A hand-pushed cutter runs along a sheet metal brake. This part joins its blade plate to its rollers. Sizes in mm: y back and z up from the clamping nose at sheet level, x from the discs.

- The rail is a 7 bead on a 38° slope from y 21.5, z 11. Along the slope (s) and off it (n), its centre is s 60, n 2.5.
- Roller seats:
  - s 73.5, n 9.2, at x 12 and 106, on eccentric bushes with their screws at x 12.75 and 106.75; an arm shares this face from x −42 to −4, with screws at x −34 and −12
  - s 44.5, n 19.7, at x −4 and 106
  - facing up the slope at s 1, n 14, at x −4 and 106
- Blade plate: 26 thick, back at y −27, top at z 100, x −42 to 126. Two M6 screws come through it at x −34 and 34, z 89. A 16 nut stands out behind it at x 0, z 41.5.
- Hand grip: on top, z 117, at x 102, y 44, with an M6 screw. An M8 screw holds its foot, through the blade plate at x 102, z 82.
- End covers: one on each sawn end, with 4.8 tapping screws at y 44, z 78 and y 1, z 27.
- Push: 80 N.
- Outdoors; 400 a year.

The rollers only run true if their seats stay parallel to the rail over the whole length. All the seats face square to x, so one extruded section gives every one of them, and each carriage is a 168 length sawn from it. 6063-T6 extrudes well in such a shape and stands the weather without paint.

The section is a box with two chambers, as the cutter is pushed and lifted by hand. Its skin is 6 in the lower front. The walls grow to about 12 where M6 and M8 screws need thread.

A lip, 4 thick at its edge, reaches over the blade plate's top and keeps the plate in line with the rail. A 22 hole in the front skin makes room for the axle nut.

The seat at the slope's foot is a leg 12 thick. A notch in the sole in front of it lets a drill and tap reach its two holes. The sole itself stays 10 above sheet level.

CAD program (build123d, mm):

```python
"""Carriage."""

from math import cos, radians, sin, tan
from build123d import *

tap_drill = {6: 5, 8: 6.8, 10: 8.5}
tap_room = 4  # drilled under a blind thread
cover_pilot = 3.8
cover_pilot_depth = 18
slope_y, slope_z, slope_angle = 21.5, 11, 38
bead_s = 60
bead_d = 7
cut_y = -40
body_t = 26
body_left = -42
body_right = 126
body_top = 100
body_front, body_back = cut_y - body_t / 2, cut_y + body_t / 2
disc_d = 84
disc_overlap = 1
disc_z = (disc_d - disc_overlap) / 2
body_screws = [(-34, 89), (34, 89)]
cutter_grip_x = 102
grip_bolt_z = 82
grip_post_y = 44
carriage_top, carriage_wall, carriage_skin, carriage_thread = 117, 12, 6, 14
carriage_brow_z, carriage_lip_t, carriage_under, carriage_sole = 106, 4, 62, 10
carriage_roof = [(20, carriage_top, 20), (52, carriage_top, 4), (70, 94, 6), (88, 86, 1.5), (87, 82, 1.5), (76, 86, 1.5)]
carriage_n, carriage_pad_ss = 9.2, (87, 65)  # the pad for the guide rollers: off the slope, and along it
counter_n, counter_pad_ss = 19.7, (59, 37)  # the pad for the counter rollers
carriage_s, carriage_foot_n, carriage_waist_n = 1, 8, 34  # the face for the support rollers: along the slope, and off it
carriage_notch_n = 20  # their holes are drilled and tapped from a notch in the sole
carriage_toe_y, carriage_knee_y, carriage_heel_y = -12, 18, 29
front_chamber = [(body_back + carriage_skin, 15, 2), (-6, 23, 3), (-6, 39, 8), (15, 68, 8), (39, 72, 3), (39, 111, 3), (20, 111, 14),
                 (body_back + carriage_wall, 103, 2), (body_back + carriage_wall, 74, 3), (body_back + carriage_skin, 68, 3)]
back_chamber = [(49, 68, 2), (61, 68, 3), (72.5, 77, 2), (49, 109, 1.5)]
axle_nut_room = 22
guide_xs, roller_xs = (-88, 12, 106), (-4, 106)
lead_screw_xs = (-34, -12)
guide_root_d = 20
eccentric = 0.75
guide_s = bead_s + (bead_d + guide_root_d) / 2
pad_screw_xs = [*lead_screw_xs, *[x + eccentric for x in guide_xs[1:]]]
support_d = 28
counter_d = 24
counter_thread = 12
counter_s = bead_s - (bead_d + counter_d) / 2
cover_screws = [(44, 78), (1, 27)]
UP, DOWN, LEFT, RIGHT, FRONT, BACK = (0, 0, 1), (0, 0, -1), (-1, 0, 0), (1, 0, 0), (0, -1, 0), (0, 1, 0)
SLOPE = Location((0, slope_y, slope_z), (slope_angle, 0, 0))  # the foot of the clamping bar's slope


def at(x, y, z, out=UP):
    """A place whose z axis points out of the work."""
    return Location(Plane((x, y, z), z_dir=out))


def outline(*steps):
    """A face through corners (u, v) or (u, v, radius); a number between two is an arc, clockwise if positive."""
    corners = [step for step in steps if isinstance(step, tuple)]
    with BuildSketch() as sketch:
        with BuildLine():
            last, arc = corners[0], None
            for step in (*steps[1:], corners[0]):
                if not isinstance(step, tuple):
                    arc = step
                    continue
                if arc:
                    RadiusArc(last[:2], step[:2], arc)
                else:
                    Line(last[:2], step[:2])
                last, arc = step, None
        make_face()
        for corner in corners:
            if len(corner) == 3:
                fillet(sketch.vertices().sort_by_distance((*corner[:2], 0))[0], corner[2])
    return sketch.sketch


class Bore(BasePartObject):
    """A hole that starts at its place and goes into the work; a blind one ends in the drill's point."""

    def __init__(self, d, depth, blind=False):
        tip = depth + (d / 2 / tan(radians(59)) if blind else 0)
        half = Face(Wire.make_polygon([(0, 0, 0), (d / 2, 0, 0), (d / 2, 0, -depth), (0, 0, -tip)]))
        super().__init__(Solid.revolve(half, 360, Axis.Z), mode=Mode.SUBTRACT)


def turned(u, v, angle, origin):
    a = radians(angle)
    return origin[0] + u * cos(a) - v * sin(a), origin[1] + u * sin(a) + v * cos(a)


def on_slope(s, n):
    """A point s up the clamping bar's slope and n above it."""
    return turned(s, n, slope_angle, (slope_y, slope_z))


def carriage_corners(waist, *notch):
    """From the roof down over the rollers' pads, under the box, and round the foot."""
    return [*carriage_roof, *[(*on_slope(s, carriage_n), 2) for s in carriage_pad_ss],
            *[(*on_slope(s, counter_n), 2) for s in counter_pad_ss], (carriage_heel_y, carriage_under, 3),
            (carriage_knee_y, carriage_under, 8), waist, (*on_slope(carriage_s, carriage_foot_n), 1),
            (*on_slope(carriage_s - carriage_wall, carriage_foot_n), 1), *notch, (body_back, carriage_sole, 2)]


notch = (*on_slope(carriage_s - carriage_wall, carriage_notch_n), 1), (carriage_toe_y, carriage_sole, 3)
with BuildPart() as carriage:
    with BuildSketch(Plane.YZ.offset(body_left)):
        add(outline((body_back, body_top), (body_front, body_top, 0.5), (body_front, body_top + carriage_lip_t, 1),
                    (body_back, carriage_brow_z, 10), *carriage_corners((*on_slope(carriage_s, carriage_waist_n), 1), *notch)))
        add([outline(*chamber) for chamber in (front_chamber, back_chamber)], mode=Mode.SUBTRACT)
    extrude(amount=body_right - body_left)
    with Locations(*[at(x, body_back, z, FRONT) for x, z in body_screws]):
        Bore(6, carriage_wall)  # M6
    with Locations(at(cutter_grip_x, body_back, grip_bolt_z, FRONT)):
        Bore(8, carriage_wall)  # M8
    with Locations(*[SLOPE * at(x, guide_s, carriage_n, DOWN) for x in pad_screw_xs]):
        Bore(6, carriage_wall)  # M6
    with Locations(at(0, body_back, disc_z, FRONT)):
        Bore(axle_nut_room, carriage_skin)
    with Locations(at(cutter_grip_x, grip_post_y, carriage_top)):
        Bore(6, carriage_thread)  # M6
        Bore(tap_drill[6], carriage_thread + tap_room, blind=True)
    with Locations(*[SLOPE * at(x, carriage_s, support_d / 2, BACK) for x in roller_xs]):
        Bore(6, carriage_wall)  # M6
    with Locations(*[SLOPE * at(x, counter_s, counter_n, DOWN) for x in roller_xs]):
        Bore(6, counter_thread)  # M6
        Bore(tap_drill[6], counter_thread + tap_room, blind=True)
    with Locations(*[at(x, y, z, out) for x, out in ((body_left, LEFT), (body_right, RIGHT)) for y, z in cover_screws]):
        Bore(cover_pilot, cover_pilot_depth, blind=True)

result = carriage.part
```
